The front of a patrol robot's aluminium body needs a panel between its two side panels. Coordinates are in mm from the floor, midway between the axles: x across, y backward, z up; both sides are alike.
- The side panels' edges run from (±127, −447, 583) to (±183, −469, 423). Below these the panel stands upright with free sides, down to corners at (±165, −469, 355).
- At the top, a tongue of the deck fills an opening 186 wide at z 583 and 138 wide at z 550.
- A depth camera looks forward through a glass of 94 × 27, centred at x 0, z 386, and 6 behind the panel's outer face. Its view must stay free.
- A removable plate bears on the panel's back below z 423, and is held at (±128, 398), by nuts on M4 studs that are welded to the panel's back later. It needs flat land there.
- Rain and sun; no load beyond knocks.
- 40 a year.

The side panels' edges define the upper plane, which leans back by 8°; below z 423 the removable plate needs an upright one. I make both from one 2 mm sheet of 5052-H32, laser cut and folded along the crease. That puts a bend where a weld across the robot's face would need dressing.

The panel becomes a frame round two notches. The upper one follows the deck's tongue. The lower one is mine to choose: 220 mm wide at the bottom edge and 168 mm at z 413, so it stays well outside the 94 mm glass. Its corners have 8 mm radii.

Beside the lower notch, flat land about 85 mm wide remains at the height of the plate's fixings. The bend's inner radius is 3 mm, which this alloy takes easily. Powder coating follows once the body is welded.

The model, in OpenSCAD:

```openscad
// Nose facet.

$fn = 96;

SKIN = 2;
NOSE_TOP = [127, -447, 583];
NOSE_CREASE = [183, -469, 423];
CHIN_END = [165, -469, 355];
// half-widths at the mouth and at the end, and the end's height
INSERT_NOTCH = [93, 69, 550];
CHIN_NOTCH = [110, 84, 413];

radius = 3;  // inside the bend
angle = atan2(NOSE_TOP.y - NOSE_CREASE.y, NOSE_TOP.z - NOSE_CREASE.z);
back = radius * tan(angle / 2);  // from the crease to where each flat starts
eps = 0.01;

// Distance from the crease, up the slope of the nose or straight along the chin.
function on_nose(z) = (z - NOSE_CREASE.z) / cos(angle);
function on_chin(z) = z - NOSE_CREASE.z;

// Half-widths of the flats where they meet the bend.
nose_half = NOSE_CREASE.x - (NOSE_CREASE.x - NOSE_TOP.x) * back / on_nose(NOSE_TOP.z);
chin_half = NOSE_CREASE.x + (NOSE_CREASE.x - CHIN_END.x) * back / on_chin(CHIN_END.z);

function unit(v) = v / norm(v);

// A whole outline from its left half; each corner is [x, y, radius].
function both(half) = concat(half, [for (i = [len(half) - 1 : -1 : 0]) [-half[i].x, half[i].y, half[i].z]]);

// The arc that rounds corner p between its neighbours a and b.
function turn(a, p, b, r) =
    let (u = unit(a - p), v = unit(b - p),
         half = acos(u * v) / 2,
         middle = unit(u + v),
         centre = p + middle * r / sin(half),
         facing = atan2(-middle.y, -middle.x),
         sweep = sign(cross(u, v)) * (90 - half),
         steps = ceil($fn * (90 - half) / 180))
    [for (i = [0 : steps])
        let (t = facing + sweep * (1 - 2 * i / steps))
        centre + r * [cos(t), sin(t)]];

// A flat face through corners, each rounded by its radius.
module outline(corners) {
    n = len(corners);
    p = [for (c = corners) [c.x, c.y]];
    polygon([for (k = [0 : n - 1])
        each corners[k].z > 0
            ? turn(p[(k + n - 1) % n], p[k], p[(k + 1) % n], corners[k].z)
            : [p[k]]]);
}

// A flat of the sheet, leaning back from upright about the crease.
module flat(lean) {
    translate([0, NOSE_CREASE.y, NOSE_CREASE.z])
        rotate([90 - lean, 0, 0])
            linear_extrude(SKIN)
                children();
}

module nose() {
    flat(angle)
        outline(both([
            [INSERT_NOTCH[1], on_nose(INSERT_NOTCH[2]), 6],
            [INSERT_NOTCH[0], on_nose(NOSE_TOP.z), 0],
            [NOSE_TOP.x, on_nose(NOSE_TOP.z), 0],
            [nose_half, back, 0]
        ]));
}

module chin() {
    flat(0)
        outline(both([
            [chin_half, -back, 0],
            [CHIN_END.x, on_chin(CHIN_END.z), 3],
            [CHIN_NOTCH[0], on_chin(CHIN_END.z), 8],
            [CHIN_NOTCH[1], on_chin(CHIN_NOTCH[2]), 8]
        ]));
}

// The bend between the flats, reaching into both by eps.
module bend() {
    steps = 8;
    outer = radius + SKIN;
    function ray(t) = [-cos(t), sin(t)];
    tail = eps * [sin(angle), cos(angle)];
    translate([0, NOSE_CREASE.y + radius, NOSE_CREASE.z - back])
        rotate([90, 0, 90])
            linear_extrude(2 * nose_half, center = true)
                polygon(concat(
                    [[-radius, -eps]],
                    [for (i = [0 : steps]) radius * ray(angle * i / steps)],
                    [radius * ray(angle) + tail, outer * ray(angle) + tail],
                    [for (i = [steps : -1 : 0]) outer * ray(angle * i / steps)],
                    [[-outer, -eps]]
                ));
}

union() {
    nose();
    chin();
    bend();
}
```
